Close the front of a three-pole terminal body and give the fitter a way to open each supply clamp by thumb, with about 25 N. Datum: middle of the body's underside, x to the front, z up; poles at y 0 and ±7.6.

The body is 24 mm wide and 22 mm long, with its roof at z 11.5. Its walls and roof end at x 9.2 (9.3 at the floor); only the floor and the cheeks run on to x 11. Its floor, 1 mm thick, has two sockets, 3.3 x 1 mm, at y ±7.6, x 9 to 10. Side cheeks, 1.2 mm thick, overhang the front corners from z 11.2 (rear) to 11.5 (front). Two lugs, 2.6 mm wide, stand on the roof at y ±7.6, x 5.6 to 8.5, up to z 13. Roof windows at x -4.3 to 1.1, 1.5 mm wide and centred 2.4 mm from each pole toward -y, lead to a spring leg whose edge sits at x -2.7, z 9.5; push it down 2.1 mm, no further.

Fan leads up to 0.75 mm² enter from the front under a lip at z 8.7, and a 1.2 mm pin beside each must reach its spring. V-0.

One PA6 V0 injection moulding combines the front plate with three levers, so the levers need no hinge pins. They are moulded raised by 11° and are 6.2 mm wide. At the neck they are only 1 mm thick and bend there, which suits PA6.

Under each lever a plunger, 3.4 x 1.1 mm, ends in a narrow toe that meets the spring's leg just behind its edge. There the lever is 1.5 mm thick, and it lands on the body's roof before the spring is bent too far.

Two tenons stand in the floor's sockets, sloping shoulders go under the cheeks, and windows in the outer levers snap over the lugs. Each pole has two 1.4 mm holes, 2.5 mm apart, just under the lip: one for the lead, one for the release pin.

The model, in build123d:

```python
"""Terminal lid."""

from math import radians, tan
from build123d import *

PLAY = 0.15
BREAK = 0.4
RIB_DRAFT = 0.5
SHUT_OFF = 4
HANGING = (Align.CENTER, Align.CENTER, Align.MAX)
POLES = 3
POLE_PITCH = 7.6
BLOCK_L, BLOCK_W, BLOCK_H, BLOCK_WALL = 22, 24, 11.5, 1
END_T = 1.8
END_H = 12.8
END_DRAFT = 0.1
CHEEK_T = 1.2
MOUTH_Z, MOUTH_D, MOUTH_L = 8.3, 5, 1.2
LOBE_Z, LOBE_D, LOBE_PITCH, LOBE_TAPER = 10, 2.2, 2.5, 15
PROBE_Z, PROBE_DS = 3.3, (1.8, 2.8, 1.8)
LEVER_W = 6.2
LEVER_TIP = -10
LEVER_ROOT = 7
LEVER_RISE = 11
LEVER_T, LEVER_BELLY, LEVER_EDGE, LEVER_NECK = 1, 1.5, 0.6, 4
DIMPLE_X, DIMPLE_D, WINDOW_X, WINDOW = 2, 4.4, 7, 3.2
PLUNGER_X, PLUNGER_Y, PLUNGER_L, PLUNGER_T = -2.3, -2.4, 3.4, 1.1
PLUNGER_Z = 9.3
PLUNGER_TOE = -0.9
PLUNGER_POINT = 0.8
TENON_W = 3
TENON_T = 0.7
PLATE_SHOULDER = 11.2
TWIN_D = 1.4
BAR_H = 8.9
BAR_T = 0.6
BAR_Z = 1.2
LIP_DROP = 0.8
POLE_YS = [(pole - 1) * POLE_PITCH for pole in range(POLES)]
END_X = BLOCK_L / 2 - END_T
LEVER_SLOPE = tan(radians(LEVER_RISE))
LIP_TOPS = (BAR_H, BAR_H - LIP_DROP)
TWIN_Z = BAR_Z + LIP_TOPS[1] - BAR_T - TWIN_D / 2


def slab(width, height, radius, z_from, z_to, taper=0):
    """A rounded block about Z that narrows on its way from z_from to z_to."""
    with BuildPart() as block:
        with BuildSketch(Plane.XY.offset(z_from)):
            if radius:
                RectangleRounded(width, height, radius)
            else:
                Rectangle(width, height)
        extrude(amount=z_to - z_from, taper=taper)
    return block.part


def end_plate():
    """The lid's front, which shuts the chambers; its sloping shoulders lie under the body's cheeks."""
    front, foot, shoulder = BLOCK_L / 2, END_X + END_DRAFT, (END_X, PLATE_SHOULDER)
    with BuildPart() as plate:
        for width, top in ((BLOCK_W, [(front, BLOCK_H)]), (BLOCK_W - 2 * CHEEK_T, [(front, END_H), (END_X, END_H)])):
            with BuildSketch(Plane.XZ):
                Polygon((foot, BLOCK_WALL), (front, BLOCK_WALL), *top, shoulder, align=None)
            extrude(amount=width / 2, both=True)
    return plate.part


def tenons(play=0):
    """They hold the lid's foot in the body's floor."""
    with BuildPart() as pegs:
        with Locations((END_X + END_DRAFT + TENON_T, 0, BLOCK_WALL)), GridLocations(0, 2 * POLE_PITCH, 1, 2):
            Box(TENON_T + play, TENON_W + play, BLOCK_WALL + play, align=(Align.MAX, Align.CENTER, Align.MAX))
    return pegs.part


def lever_top(x):
    return END_H + (END_X - x) * LEVER_SLOPE


def lever_underside():
    """From tip to root, in XZ: thin where it bends, thick at the plunger, where it lands on the roof before the spring can yield."""
    places = ((LEVER_TIP, LEVER_EDGE), (PLUNGER_X - PLUNGER_L / 2, LEVER_BELLY), (0, LEVER_BELLY), (LEVER_NECK, LEVER_T), (END_X, LEVER_T))
    return [(x, lever_top(x) - thickness) for x, thickness in places]


face = Plane.YZ.offset(BLOCK_L / 2)
with BuildPart() as plunger:
    add(slab(PLUNGER_L, PLUNGER_T, 0, lever_top(PLUNGER_X) - LEVER_T, PLUNGER_Z, RIB_DRAFT))
    with BuildSketch(Plane.XZ):  # a toe near its rear presses the leg just behind its edge
        land, relief = PLUNGER_TOE + BREAK / 2, PLUNGER_Z + PLUNGER_POINT
        Polygon((land, PLUNGER_Z), (PLUNGER_L, PLUNGER_Z), (PLUNGER_L, relief), (land + PLUNGER_POINT, relief), align=None)
        mirror(about=Plane.YZ.offset(PLUNGER_TOE))
    extrude(amount=PLUNGER_T, both=True, mode=Mode.SUBTRACT)
with BuildPart() as lid:
    add(end_plate())
    add(tenons())
    with BuildSketch(Plane.XZ):  # the levers stand raised as moulded
        Polygon((END_X, END_H), (LEVER_TIP, lever_top(LEVER_TIP)), *lever_underside(), align=None)
    extrude(amount=POLE_PITCH + LEVER_W / 2, both=True)
    with BuildSketch(Plane.XY.offset(BLOCK_H)):  # slits between them, and a window in each outer one
        with Locations((LEVER_ROOT, 0)), GridLocations(0, POLE_PITCH, 1, 2):
            Rectangle(BLOCK_L, POLE_PITCH - LEVER_W, align=(Align.MAX, Align.CENTER))
        with Locations((WINDOW_X, 0)), GridLocations(0, 2 * POLE_PITCH, 1, 2):
            Rectangle(WINDOW, WINDOW)
    extrude(amount=BLOCK_H, mode=Mode.SUBTRACT)
    with Locations(*[Location((DIMPLE_X, y, lever_top(DIMPLE_X)), (0, LEVER_RISE, 0)) for y in POLE_YS]):
        Cone(DIMPLE_D / 2 - BREAK, DIMPLE_D / 2, 2 * PLAY, align=HANGING, mode=Mode.SUBTRACT)
    with Locations(*[(PLUNGER_X, y + PLUNGER_Y) for y in POLE_YS]):  # each plunger stands over a spring's rear leg
        add(plunger.part)
    with BuildSketch(face):  # a mouth for each pole, with two lobes
        with Locations(*[(y, MOUTH_Z) for y in POLE_YS]):
            Circle(MOUTH_D / 2)
    extrude(amount=-END_T / 2, taper=SHUT_OFF, mode=Mode.SUBTRACT)
    twins = [y + way * LOBE_PITCH / 2 for y in POLE_YS for way in (-1, 1)]
    with BuildSketch(face):
        with Locations(*[(y, (LOBE_Z + TWIN_Z) / 2) for y in twins]):
            SlotCenterToCenter(LOBE_Z - TWIN_Z, LOBE_D, rotation=90)
    extrude(amount=-MOUTH_L, taper=LOBE_TAPER, mode=Mode.SUBTRACT)
    # Each lobe leads to an entry. A lead lies in one; a 1.2 pin pushed into its twin presses the spring's front leg off the lead
    with BuildSketch(face):
        with Locations(*[(y, TWIN_Z) for y in twins]):
            Circle(TWIN_D / 2)
        for y, diameter in zip(POLE_YS, PROBE_DS):  # holes for a test probe
            with Locations((y, PROBE_Z)):
                Circle(diameter / 2)
    extrude(amount=-END_T, mode=Mode.SUBTRACT)

result = lid.part
```
